Please design the end fitting of a DN100 PN16 flowmeter body. A loose flange pulls it against the pipe's gasket. Heights run from the gasket face into the meter.

- Gasket face: 158 mm outside.
- Loose flange: 22 mm thick, 124 mm bore, with a 5 mm chamfer at the bore's edge. It pushes from behind.
- Body tube: starts at 32 mm, 120.65 mm outside and 114 mm inside, 316.
- Inside sits a spoked wheel, 111.8 mm across and 12 mm thick, with its outer face at 7 mm. Its rim is open inside 102 mm. It has a 3.4 mm hole at 53 mm radius, by which it must be kept from turning.

The wheel is struck toward the pipe with up to 3.3 kN and must come out for service. The body is proof-tested at 24 bar with corrosive liquid at up to 100 °C. Each meter has two, so 4,000 a year.

At 4,000 a year a forged 316 ring with a neck saves turning it all from bar. The weld end is turned first, then the gasket face, recess and groove together.

The wheel sets the depth. A 112 mm recess takes its 12 mm, then a 2.7 mm groove for a spring ring, then a 4.3 mm lip: 19 mm in all. The collar is 18 mm thick. The groove is 1.3 mm deep, so the ring bears on about 460 mm² and 3.3 kN gives only 7 MPa. The ring springs out for service.

Behind the wheel a ledge with a 100 mm bore locates it. A 3 mm hole through the ledge, at 53 mm radius, takes a pin that stops rotation.

A 14 mm neck matches the tube and carries a 2.5 mm weld bevel. The weld therefore lies inside the flange. A 3 mm fillet at the neck's root eases the stress there, and the flange's chamfer clears it.

CAD program (CadQuery, mm):

```python
"""Collar. The flange bears on z = 0; the gasket lies on top."""

import cadquery as cq

COLLAR_D, COLLAR_T = 158, 18
COLLAR_NECK, COLLAR_FILLET, COLLAR_BORE, LEDGE_T = 14, 3, 100, 3  # the neck's weld lies inside the flange
RECESS_D, RECESS_DEPTH = 112, 19  # seat of a guide
DOWEL_X = 53
DOWEL_D = 3
SNAP_D = 114.6
SNAP_GROOVE = 2.7
BREAK = 0.5
TUBE_D = 120.65  # 4 3/4 inch tube
BEVEL = 2.5  # V for a butt weld through the whole wall, on a root face of 0.8
END_BORE = 114
GUIDE_T = 12
LEDGE_Z = COLLAR_T - RECESS_DEPTH
SNAP_Z = LEDGE_Z + GUIDE_T


def circles(part, *places):
    """The circular edges at the given (diameter, z)."""
    return part.edges("%CIRCLE").filter(
        lambda e: any(abs(2 * e.radius() - d) < 0.01 and abs(e.Center().z - z) < 0.01 for d, z in places))


collar = (
    cq.Workplane("XY")
    .circle(COLLAR_D / 2)
    .extrude(COLLAR_T)
    .union(cq.Workplane("XY").circle(TUBE_D / 2).extrude(-COLLAR_NECK))
)

# end bore, ledge and recess
under = LEDGE_Z - LEDGE_T
bore = (
    cq.Workplane("XZ")
    .polyline([
        (0, -COLLAR_NECK),
        (END_BORE / 2, -COLLAR_NECK),
        (END_BORE / 2, under - (END_BORE - COLLAR_BORE) / 2),
        (COLLAR_BORE / 2, under),
        (COLLAR_BORE / 2, LEDGE_Z),
        (RECESS_D / 2, LEDGE_Z),
        (RECESS_D / 2, COLLAR_T),
        (0, COLLAR_T),
    ])
    .close()
    .revolve(360, (0, 0, 0), (0, 1, 0))
)
snap = cq.Workplane("XY", origin=(0, 0, SNAP_Z)).circle(SNAP_D / 2).extrude(SNAP_GROOVE)
dowel = (
    cq.Workplane("XY", origin=(DOWEL_X, 0, LEDGE_Z))
    .circle(DOWEL_D / 2)
    .extrude(-(COLLAR_NECK + LEDGE_Z))
)
collar = collar.cut(bore).cut(snap).cut(dowel)

collar = circles(collar, (TUBE_D, 0)).fillet(COLLAR_FILLET)
collar = circles(collar, (TUBE_D, -COLLAR_NECK)).chamfer(BEVEL)
collar = circles(collar, (COLLAR_D, 0), (COLLAR_D, COLLAR_T), (RECESS_D, COLLAR_T)).chamfer(BREAK)

result = collar
```
